Design the cover for the clamping screws beside a turning joint in a robot's wrist. All positions count back from the mouth of the fixed collar; the turning housing, 80 mm across, starts 0.5 mm in front of it. A groove 76.8 mm across its floor runs from 1.5 to 7.5 mm, and twelve 5.7 mm screw holes open into it. The land between mouth and groove is 78.8 mm across on two of the three collars and 78 on the third. The cover must keep dust and splashes off the screws, never drag on the turning side, and come off over the 80 mm housing for service. Three per robot make 1,500 a year.

The cover has to stretch by 5% to pass the housing and then grip by itself, so it is an endless silicone ring, compression moulded.

Its body is 6 mm wide, to fill the groove, and 2.2 mm thick. The bore is 76.2 mm, 0.6 less than the groove's floor, which keeps it tight over the screw holes.

A lip 1.5 mm wide and 0.9 thick reaches forward over the land, so that the band runs unbroken to the edge of the joint. It ends level with the mouth: any further and it would enter the 0.5 mm gap and rub. The lip is bored to the larger land, 78.8 mm, so one ring serves all three collars. Stretched onto the groove's floor the ring grows by 0.3 mm a side, so the lip stands 0.3 mm clear of the larger lands and 0.7 mm clear of the third. As moulded the outside is 80.6 mm, and about 81.2 mm once fitted, slightly proud of the housing next to it.

The part in CadQuery (millimetres):

```python
"""Wrist joint ring."""

import cadquery as cq

HUG = 0.3


class Seam:
    """The collar's socket, which takes the next link's spigot. Its radial screws clamp the socket's wall onto the spigot, and sit in the groove that this ring covers."""

    radius = 40
    land = 1.5
    groove = 6
    band = land + groove


LAND_DROP = 0.6
GROOVE_DROP = 1.6
RING_PROUD = 0.3


def ring_profile(seam):
    """A band in a seam's groove. At a joint it has a lip, which reaches over the land to the running gap."""
    outer = seam.radius + RING_PROUD
    land = seam.radius - LAND_DROP
    groove = seam.radius - GROOVE_DROP - HUG
    return [
        (outer, -seam.band),
        (outer, 0),
        (land, 0),
        (land, -seam.land),
        (groove, -seam.land),
        (groove, -seam.band),
    ]


result = (
    cq.Workplane("XZ")
    .polyline(ring_profile(Seam))
    .close()
    .revolve(360, (0, 0, 0), (0, 1, 0))
)
```
